Design the bracket that joins a walking robot's hip pitch drive to its hip roll drive. The pitch drive's output face is z = 0; y points to the rear.

- Pitch output: axis at x = 0, y = 38; 16 mm pilot standing 2 mm high, six M5 on a 40 mm circle. A cable comes through its 9 mm bore.
- Roll drive: axis along y at x = 0, z = 55. Its seat is at y = 50, with the case behind. The nose, 72 mm across, reaches forward to y = 43, and a link turns at y = 42. Six M4 on an 82 mm circle.
- A separate arm with the roll axis's front bearing stands against y = −42, held at z = 4.5 by two M4 at x = ±6.5 and two 5 mm dowels at x = ±15.5.
- The cable goes on to the rear at x = 35 or −35, z = 17, in a grommet for a 7 mm hole.

Peak torque is 150 N m about either axis. A landing puts about 1 kN along x on the front bearing. One piece must fit both hips; 300 a year.

The yoke is an L: a floor on the pitch output, and a wall at the rear for the roll drive. I mill it in one piece from 42CrMo4, so that no joint lies between the two axes.

- The wall fills the 7 mm between the drive's seat and the end of its nose. Thicker, it would touch the turning link. It is a ring of 48 mm radius round the 72 mm bore.
- The floor is 9 mm thick, which sinks the M5 heads and leaves 2 mm on either side of the 5 mm dowels.
- It narrows to 40 mm toward the front. There 1 kN, acting 50 mm off the strip, twists it with 50 N m: about 55 MPa of shear. Aluminium would bear that too, but would twist three times as far and let the front bearing wander.
- Two grommet holes, one on each side, make the piece symmetrical, so it serves both hips.

The part in build123d (millimetres):

```python
"""Hip yoke. Sits on the pitch module's output, holds the roll module, and reaches forward to the front bearing."""

import math
from dataclasses import dataclass
from build123d import *

PITCH = {2: 0.4, 2.5: 0.45, 3: 0.5, 4: 0.7, 5: 0.8, 6: 1.0, 8: 1.25}  # ISO 261 coarse
CLEAR = {2: 2.4, 2.5: 2.9, 3: 3.4, 4: 4.5, 5: 5.5, 6: 6.6, 8: 9.0}  # ISO 273 medium
HEAD = {2: 3.8, 2.5: 4.5, 3: 5.5, 4: 7.0, 5: 8.5, 6: 10.0, 8: 13.0}  # ISO 4762
LEAD = 0.4  # lead-in chamfer
LARGE_DOWEL = (5, 12)


@dataclass(frozen=True)
class Module:
    """A joint module along z. The output face is z = 0 and the case lies below it."""
    name: str
    case_d: float
    nose_d: float
    plate: float  # thickness of the frame that it is bolted to
    mount_circle: float
    mount_m: float
    out_circle: float
    out_m: float
    flange_t: float
    clamp_circle: float
    rear_circle: float
    rear_m: float
    bearing: tuple  # crossed rollers: bore, outside, width
    gear_d: float
    gear_end: float
    gear_pin_d: float
    throw: float  # of the reducer's eccentric
    input_bearing: tuple  # behind the cams: bore, outside, width
    stator_d: float
    gap_d: float
    hub_d: float
    iron: float  # length of the motor's stack, for 19 kPa of shear in the gap at the rated torque
    ratio: int
    rated: float
    peak: float

    def z(self, station):
        """A station of the motor's stack, which is counted from the reducer's datum."""
        iron_end = STACK["iron"] + self.iron
        spigot = iron_end + END_TURN + COIL_GAP
        own = {"nose": STACK["input bearing"] + self.input_bearing[2], "iron end": iron_end, "spigot": spigot, "case end": spigot + 1, "dish": spigot + BELL_WEB}
        return -self.gear_end - (STACK | own)[station]

    @property
    def seat(self):
        return -self.plate - JOINT_GAP

    @property
    def ring_r(self):
        return self.case_d / 2 + self.mount_m - 1

    @property
    def board_d(self):
        return self.stator_d + 1

    @property
    def race_end(self):
        return LIP + self.bearing[2]

    @property
    def shoulder_d(self):
        return self.bearing[0] + 5

    @property
    def pin_circle(self):
        return self.bearing[1] - 3

    @property
    def discs(self):
        """Where the two cycloid discs begin and end."""
        return self.z("input bearing") + 1.4, -self.race_end - 2.5

    @property
    def cage_floor(self):
        """Of the needle cage's raceway in the carrier."""
        return -self.flange_t - NEEDLE_CAGE[2] - 0.4


LARGE = Module("Large", 90, 72, 7, 82, 4, 40, 5, 9, 40, 84.5, 3, (50, 66, 8), 75, 29, 2, 0.45, (17, 30, 7), 78, 56, 48, 15, 50, 60, 150)
STACK = {"input bearing": -4, "ring back": -3.4, "iron": -1, "hub end": 8, "rear bearing": 8.5, "web front": 12.5,
         "web": 15, "shaft end": 15, "encoder hub": 15.3, "rotor ring": 17.7, "ring end": 18.6, "board": 20, "board top": 21.6,
         "bell end": 22.6, "roof": 24, "back": 25}
END_TURN = 2
COIL_GAP = 0.4
BELL_WEB = 1.5
JOINT_GAP = 1  # between a frame or a module's nose and the link that turns on it
LIP = 3
PILOT_D, PILOT_H = 16, 2
CABLE_BORE = 9
NEEDLE_CAGE = (14, 18, 4)
COVER_BORE = 12
BOLTS = 6
HIP_PITCH_Y = 38
PITCH_FACE = 55
ROLL_FACE = 42
YOKE_T, YOKE_ARM, YOKE_CABLE = 9, 20, (35, 17)
FRONT_ARM_Y = (-50, -42)
GRIPS = {"Base grip": (9, 8, 6.1), "Waist grip": (COVER_BORE, 1, 6.1), "Trunk grip": (COVER_BORE, 1, 4.3), "Roll grip": (COVER_BORE, 1, 5.2),
         "Yoke grip": (7, 7, 4.3)}  # grommets that close on the legs' cables: hole, panel, bore
CUT = Mode.SUBTRACT
X, Y, Z = Vector(1, 0, 0), Vector(0, 1, 0), Vector(0, 0, 1)
HERE = Location()


def polar(r, angle, u=0.0, v=0.0):
    return u + r * math.cos(math.radians(angle)), v + r * math.sin(math.radians(angle))


def facing(point, way, x=None):
    """A frame at the point, with its z along the way."""
    way = Vector(way).normalized()
    x = x or (Y if abs(way.X) > 0.7 else X)
    return Plane(point, x_dir=x - way * x.dot(way), z_dir=way).location


def circle_of(at, diameter, count=BOLTS, start=30, z=0.0):
    return [at * Pos(*polar(diameter / 2, start + 360 * k / count), z) for k in range(count)]


def disc(d, u=0.0, v=0.0):
    return Pos(u, v) * Face(Wire.make_circle(d / 2))


def outline(*corners):
    """A sketch through corners (u, v), or (u, v, radius) where the corner is rounded."""
    with BuildSketch() as sketch:
        Polygon(*[c[:2] for c in corners], align=None)
        for u, v, radius in (c for c in corners if len(c) == 3 and c[2]):
            fillet(sketch.vertices().sort_by_distance((u, v, 0))[0], radius)
    return sketch.sketch


def along_z(sketch, z0, z1, mode=Mode.ADD, at=HERE):
    """Extrudes a sketch drawn in x, y."""
    return extrude(at * Pos(0, 0, z0) * sketch, amount=z1 - z0, dir=Plane(at).z_dir, mode=mode)


def along_y(sketch, y0, y1, mode=Mode.ADD):
    """Extrudes a sketch drawn in x, z."""
    return along_z(sketch, -y0, -y1, mode, Plane.XZ.location)


def holes(places, *steps):
    """Stepped holes (diameter, depth, ...) that go in along -z of each place."""
    for d, depth in zip(steps[::2], steps[1::2]):
        add([place * Pos(0, 0, -depth) * Solid.make_cylinder(d / 2, depth) for place in places], mode=CUT)


def tapped(places, m, depth):
    """Blind threads, drilled three pitches deeper than they are tapped."""
    holes(places, m, depth, m - PITCH[m], depth + 3 * PITCH[m])


def counterbored(places, m, through, sink=None):
    holes(places, CLEAR[m], through)
    if sink != 0:
        holes(places, HEAD[m] + 0.6, sink or m + 0.2)


def lead_in(places, d):
    """Chamfers the mouths of bores."""
    add([place * Pos(0, 0, -LEAD) * Solid.make_cone(d / 2, d / 2 + LEAD, LEAD) for place in places], mode=CUT)


def dowel_holes(places, dowel, through=0):
    """Reamed holes for dowels, which stand half in each of two pieces."""
    d, length = dowel
    depth = through or length / 2 + 1
    holes(places, d, depth)
    add([place * Solid.make_cone(d / 2, 0, 0.3 * d) for place in facing_back(over(places, -depth))], mode=CUT)


def facing_back(places):
    return [place * Rot(180, 0, 0) for place in places]


def module_seat(m, at):
    """The pilot bore and sunk bolt circle that take a module's case."""
    holes([at * Pos(0, 0, -JOINT_GAP)], m.nose_d, m.plate)
    lead_in([at * facing((0, 0, m.seat), -Z)], m.nose_d)
    counterbored(circle_of(at, m.mount_circle, z=-JOINT_GAP), m.mount_m, m.plate)


def output_seat(m, at, thick, sink=None, bore=PILOT_D - 2):
    """The pilot bore and sunk bolt circle by which a link sits on a module's output."""
    holes([at * facing((0, 0, 0), -Z)], bore, thick, PILOT_D, PILOT_H + 0.5)
    lead_in([at * facing((0, 0, 0), -Z)], PILOT_D)
    counterbored(circle_of(at, m.out_circle, z=thick), m.out_m, thick, sink)


def over(places, thick):
    return [place * Pos(0, 0, thick) for place in places]


def whole(half):
    """Corners of one half, and their mirror images."""
    return [*half, *((-c[0], *c[1:]) for c in half[::-1] if c[0])]


YOKE_PITCH = Pos(0, HIP_PITCH_Y, 0) * Rot(0, 0, -90)
YOKE_ROLL = facing((0, ROLL_FACE, PITCH_FACE), -Y)
FRONT_ARM_BOLTS, FRONT_ARM_DOWELS = ([facing((side * x, FRONT_ARM_Y[1], YOKE_T / 2), -Y) for side in (-1, 1)] for x in (6.5, 15.5))

ring = ROLL_FACE + JOINT_GAP, ROLL_FACE - LARGE.seat
with BuildPart() as yoke:
    along_z(outline(*whole([(YOKE_ARM, FRONT_ARM_Y[1]), (YOKE_ARM, -15, 30), (30, 15, 20), (30, HIP_PITCH_Y + 27, 14)])), 0, YOKE_T)
    along_y(outline(*whole([(30, 0), (30, YOKE_T), (43, YOKE_T, 9), (LARGE.ring_r, PITCH_FACE)])), *ring)
    along_y(disc(2 * LARGE.ring_r, 0, PITCH_FACE), *ring)
    output_seat(LARGE, YOKE_PITCH, YOKE_T, bore=CABLE_BORE)
    module_seat(LARGE, YOKE_ROLL)
    holes([facing((side * YOKE_CABLE[0], ring[1], YOKE_CABLE[1]), Y) for side in (-1, 1)], *GRIPS["Yoke grip"][:2])
    tapped(FRONT_ARM_BOLTS, 4, 9)
    dowel_holes(FRONT_ARM_DOWELS, LARGE_DOWEL)

result = yoke.part
```
